- Joins an upright to the top rail in the end frame of a robot's cargo bed, cutting off the frame's upper corner.
- Datum: the outer corner of the joint with the upright. The outer corner of the joint with the level top rail is 92.4 mm inward and 160 mm up.
- Both neighbours are 30 mm square steel tube, and the frame is flush on both faces.
- Cargo leaning on the top rail puts 360 N on its upper end, square to the frame.
- Rain and washing; no water may stand in open joints.
- 800 a year.

The two corner points set a lean of 30 degrees and an outer length of 184.8 mm. What is left to choose is the section, the wall and how the ends meet their neighbours.

A 30 mm square box tube keeps the frame flush and is sawn from the same kind of stock as the rest. Each end is mitred at half the turn: 15 degrees at the upright and 30 at the top rail. Both sides of each joint then have the same outline, so the weld can run all round and close the joints against water. What enters by the top rail's screw holes runs down inside this tube and out at the upright's open foot. On its axis the piece is 172 mm long.

The moment at the lower joint is at most 360 x 185 = 67 N m. With a 1.5 mm wall that is about 45 MPa in S235, so a thicker wall would only add mass high up. The ends have no other features, and the piece serves all four corners.

CAD program (CadQuery, mm):

```python
"""Slope tube. The origin is the middle of its axis; x runs up to the top rail, and z points out of the frame. The brief's datum is at x = -90, z = 15."""

import math
import cadquery as cq

TUBE = 30
THIN_WALL = 1.5
TOP_Z, SHOULDER_Z, LEAN = 960, 800, 30


def tan(angle):
    return math.tan(math.radians(angle))


SLOPE_MITRES = (LEAN / 2, 45 - LEAN / 2)
SLOPE_LENGTH = (TOP_Z - SHOULDER_Z) / math.cos(math.radians(LEAN)) - TUBE / 2 * sum(map(tan, SLOPE_MITRES))
length = SLOPE_LENGTH
size = (TUBE, TUBE)
wall = THIN_WALL
mitres = SLOPE_MITRES
corner = 1.5

outer = (
    cq.Workplane("YZ")
    .rect(*size)
    .extrude(length / 2 + size[1], both=True)
    .edges("|X")
    .fillet(corner * wall)
)
bore = (
    cq.Workplane("YZ")
    .rect(size[0] - 2 * wall, size[1] - 2 * wall)
    .extrude(length / 2 + size[1], both=True)
    .edges("|X")
    .fillet((corner - 1) * wall)
)

# Side view between the two mitres, taller than the tube
low, high = (size[1] * tan(mitre) for mitre in mitres)
side = (
    cq.Workplane("XZ")
    .polyline([
        (-length / 2 + low, -size[1]),
        (length / 2 - high, -size[1]),
        (length / 2 + high, size[1]),
        (-length / 2 - low, size[1]),
    ])
    .close()
    .extrude(size[0], both=True)
)

result = outer.cut(bore).intersect(side)
```
